- Job: keep two backup batteries in place on the floor of an outdoor drone dock while it is carried.
- Datum: on the floor, midway between the batteries. They stand end to end along x, together 302 × 98 × 95 mm high and 7.2 kg.
- Live 24 V terminals stand on top at (±13.5, 30), each 12 mm along x, 6.3 mm along y and 6 mm high. Two link terminals of that size stand at (±13.5, -30).
- The floor offers M4 threads at (±170, 12).
- Load: the dock may be tilted by 30° any way, so 35 N sideways. It is never turned over.
- The batteries must lift straight up once this part is off.
- Inside a closed, damp cabin; 4,000 a year.

One part has to hold both batteries sideways without coming near live terminals. I cut a blank with two cross-arms from 2 mm galvanised steel and bend it; no welding, no tool of its own.

The main strip is 24 mm wide. It runs down both ends of the pair, 2 mm clear, to feet with 5.2 mm holes over the M4 threads. At the middle of each battery a 22 mm claw crosses the top and reaches 17 mm down both long sides, also 2 mm clear.

If two claws share 35 N at their tips, each bends by 17.5 × 17 = 300 N mm, or 300 / 14.7 = 20 MPa.

The plain strip would pass under 3 mm from the 24 V terminals. A notch 90 mm long and 8 mm deep brings that to about 11 mm and leaves 16 mm of width. Its corners are rounded to 6 mm. Two screws free both batteries.

The part in build123d (millimetres):

```python
"""Battery strap. The datum, on the floor midway between the batteries, lies at (0, -144, 58) here."""

import math
from build123d import *

SIDES = (1, -1)
UP = (0, 0, 1)
CUT = Mode.SUBTRACT


def at(x, y, z, way=UP):
    """A place whose z points along way: the side on which a screw's head lies."""
    return Location(Plane((x, y, z), z_dir=way))


FOOT_H = 55
ANCHOR_Y = 240
BRACKET_IN = 90
FLOOR_T = 3
FLOOR = FOOT_H + FLOOR_T
FRAME_T = 2
BATTERY_L, BATTERY_W, BATTERY_H, BATTERY_Y = 151, 98, 95, -144  # size of one battery, and the y of the pair's middle
STRAP_X, STRAP_Y, STRAP_W = BATTERY_L + 19, BRACKET_IN + 18 - ANCHOR_Y, 24
STRAP_NOTCH, STRAP_NOTCH_R = (90, 8), 6  # length and depth: it keeps the strap off the 24 V terminals
STRAP_SCREWS = [at(s * STRAP_X, STRAP_Y, FLOOR + FRAME_T) for s in SIDES]


def peg(d, z0, z1, draft=0.0, mode=Mode.ADD):
    """A round boss or hole at the current places: d across at z0, narrowing toward z1 by draft degrees."""
    way = Plane((0, 0, z0), z_dir=(0, 0, math.copysign(1, z1 - z0)))
    tip = d / 2 - abs(z1 - z0) * math.tan(math.radians(draft))
    add(Solid.make_cone(d / 2, tip, abs(z1 - z0), way) if draft else Solid.make_cylinder(d / 2, abs(z1 - z0), way), mode=mode)


def slab(w, h, z0, z1, r=0.0, draft=0.0, mode=Mode.ADD):
    """A pad or pocket with corners r at the current places: w by h at z0, narrowing toward z1 by draft degrees."""
    with BuildPart() as block:
        with BuildSketch(Plane.XY.offset(z0)):
            RectangleRounded(w, h, r) if r else Rectangle(w, h)
        extrude(amount=abs(z1 - z0), taper=draft)
    add(block.part if z1 > z0 else block.part.mirror(Plane.XY.offset(z0)), mode=mode)


def strip(plane, points, t, start, end, inner=None):
    """Sheet t thick, bent with an inner radius (t if none is given) along a middle line, from start to end along the plane's normal."""
    with BuildPart() as sheet:
        with BuildSketch(plane.offset(start)) as profile:
            path = [Vector(*p) for p in points]
            ways = [(b - a).normalized() for a, b in zip(path, path[1:])]
            lefts = [Vector(-w.Y, w.X) * (t / 2) for w in ways]
            shifts = [lefts[0], *(a + b for a, b in zip(lefts, lefts[1:])), lefts[-1]]
            Polygon(*[p - s for p, s in zip(path, shifts)], *[p + s for p, s in zip(path, shifts)][::-1], align=None)
            for corner, a, b in zip(path[1:], ways, ways[1:]):
                for side, radius in ((1, inner or t), (-1, (inner or t) + t)):
                    fillet(profile.vertices().sort_by_distance(corner + (b - a) * (side * t / 2))[0], radius)
        extrude(amount=end - start)
    return sheet.part


def holes(places, d, deep, above=0.0, draft=0.0):
    """A hole under each screw place."""
    with Locations(*places):
        peg(d, above, -deep, draft, CUT)


t = FRAME_T
x, top = BATTERY_L + 1.5 * t, FLOOR + BATTERY_H + t / 2
half = [(x + 24, FLOOR + t / 2), (x, FLOOR + t / 2), (x, top)]
claw = [(BATTERY_Y + s * (BATTERY_W + 3 * t) / 2, top - drop) for s, drop in ((-1, 18), (-1, 0), (1, 0), (1, 18))]
with BuildPart() as strap:
    add(strip(Plane.XZ, half + [(-u, z) for u, z in half[::-1]], t, -STRAP_Y - STRAP_W / 2, -STRAP_Y + STRAP_W / 2))
    with GridLocations(BATTERY_L, 0, 2, 1):
        add(strip(Plane.YZ, claw, t, -11, 11))
    with Locations((0, STRAP_Y + STRAP_W / 2, top)):
        slab(STRAP_NOTCH[0], 2 * STRAP_NOTCH[1], -t, t, STRAP_NOTCH_R, mode=CUT)
    holes(STRAP_SCREWS, 5.2, t)

result = strap.part
```
